- A silver ornament that reads as a rib on a toy robot's chest. It carries no load, but a child will pick at it, and it must not come off.
- It sits on a flat ledge, 1.6 mm thick, with 3.9 mm free behind.
- Datum: the centre of the upper of two 2.1 mm holes in that ledge; x outboard, y up, in mm. The lower hole is at (2.3, -4).
- The raised chest bounds it above, along a line from (-12.9, -0.4) to (5.6, 7.2).
- The ledge's outer edge runs through (7.6, -1), (5.5, -6.4) and (1.9, -10.7). The piece may overhang it.
- Indoor use. One a toy, 100,000 a year.

Only looks and grip matter here, so the clip is one small solid ABS moulding, sprayed silver. Its facets rise to 3.8 mm above the ledge and all face the same way, so a two-plate tool makes it without slides.

The outline follows the slope of the chest above and runs down past the ledge's lower corner, so that the rib breaks the body's edge when seen from the front. A shallow notch near the top is decoration.

Two 2 mm pegs, 2.2 mm long, pass through the ledge. The holes are 0.1 mm larger, which leaves room for cement. Two pegs also stop the clip from turning. Their tips are chamfered so that they find the holes by hand.

The part in build123d (millimetres):

```python
"""Right rib clip. The origin is in the middle of the robot's hip axis: x outboard, y up, z forward. The brief's datum is at (23.3, 114), and the ledge's face at z = 14."""

import functools
import math
from build123d import *

DRAFT = 1
PEG = 2.5
PIN = 2


def spot(axis, p, q, level):
    if isinstance(axis, Plane):
        return axis.from_local_coords((p, q, level))
    return Vector({"X": (level, p, q), "Y": (p, level, q), "Z": (p, q, level)}[axis])


def corners(sketch):
    """Each corner with its radius, the ways to its neighbours, and half the angle between them."""
    for k, c in enumerate(sketch):
        at = Vector(c[0], c[1])
        back, on = ((Vector(n[0], n[1]) - at).normalized() for n in (sketch[k - 1], sketch[(k + 1) % len(sketch)]))
        yield at, c[2] if len(c) > 2 else 0, back, on, math.acos(max(-1, min(1, back.dot(on)))) / 2


def inset(sketch, by):
    turn = math.copysign(1, sum(a[0] * b[1] - a[1] * b[0] for a, b in zip(sketch, [*sketch[1:], sketch[0]])))
    moved = []
    for at, r, back, on, half in corners(sketch):
        inward = (Vector(-on.Y, on.X) + Vector(back.Y, -back.X)).normalized() * turn
        at += inward * (by / math.sin(half))
        moved.append((at.X, at.Y, r and max(r - by * math.copysign(1, inward.dot(back + on)), 0.2)))
    return moved


def outline(axis, sketch, level):
    runs = []
    for at, r, back, on, half in corners(sketch):
        reach, rise = r / math.tan(half), r / math.sin(half) - r
        run = [at + back * reach, at + (back + on).normalized() * rise, at + on * reach] if r else [at]
        runs.append([spot(axis, v.X, v.Y, level) for v in run])
    edges = []
    for run, following in zip(runs, [*runs[1:], runs[0]]):
        if len(run) > 1:
            edges.append(Edge.make_three_point_arc(*run))
        edges.append(Edge.make_line(run[-1], following[0]))
    return Wire(edges)


def prism(axis, sketch, a, b, draft=DRAFT):
    if not draft:
        return Solid.extrude(Face(outline(axis, sketch, a)), spot(axis, 0, 0, b) - spot(axis, 0, 0, a))
    return Solid.make_loft([outline(axis, sketch, a), outline(axis, inset(sketch, abs(b - a) * math.tan(math.radians(draft))), b)], ruled=True)


def cone(axis, at, d, a, b, draft=DRAFT):
    start, high = spot(axis, at[0], at[1], a), abs(b - a)
    plane = Plane(start, z_dir=spot(axis, at[0], at[1], b) - start)
    if not draft:
        return Solid.make_cylinder(d / 2, high, plane)
    return Solid.make_cone(d / 2, d / 2 - high * math.tan(math.radians(draft)), high, plane)


def facets(points):
    """The faceted body that is stretched over these points."""
    return ConvexPolyhedron(points, align=None, mode=Mode.PRIVATE).solid()


def feature(solids, twin=False, mode=Mode.ADD):
    solids = [s for shape in (solids if isinstance(solids, list) else [solids]) for s in shape.solids()]
    add(solids + ([s.mirror(Plane.YZ) for s in solids] if twin else []), mode=mode)


def cut(solids, twin=False):
    feature(solids, twin, Mode.SUBTRACT)


def pocket(axis, sketch, a, b, draft=DRAFT, twin=False):
    cut(prism(axis, sketch, a, b, draft), twin)


CLIP_PEGS = [(23.3, 114), (25.6, 110)]
TERRACE = 14


def crest(base, top, level):
    return facets([*((x, y, level) for x, y in base), *top])


def pegs(axis, places, a, b, d=PEG):
    """Pegs from a to b, with a lead-in at the tip."""
    tip = b - math.copysign(0.3, b - a)
    feature([s for at in places for s in (cone(axis, at, d, a, tip, 0), cone(axis, at, d, tip, b, 40))])


@functools.cache
def make_right_rib_clip():
    with BuildPart() as clip:
        feature(crest([(24.3, 118.2), (19.8, 115.4), (26.6, 103), (29.2, 103), (30.8, 105.8)], [(24.2, 117.4, 17.6), (20.6, 115.2, 17.6), (24.2, 108.6, 17.8), (28, 110, 17.8), (27.2, 103.8, 16), (29.9, 105.6, 16)], TERRACE))
        pocket("Z", [(24, 116.2), (21.8, 114.9), (22.9, 112.8), (25.1, 114.1)], 18, 17.1, 15)
        pegs("Z", CLIP_PEGS, TERRACE, TERRACE - 2.2, PIN)
    return clip.part


result = make_right_rib_clip()
```
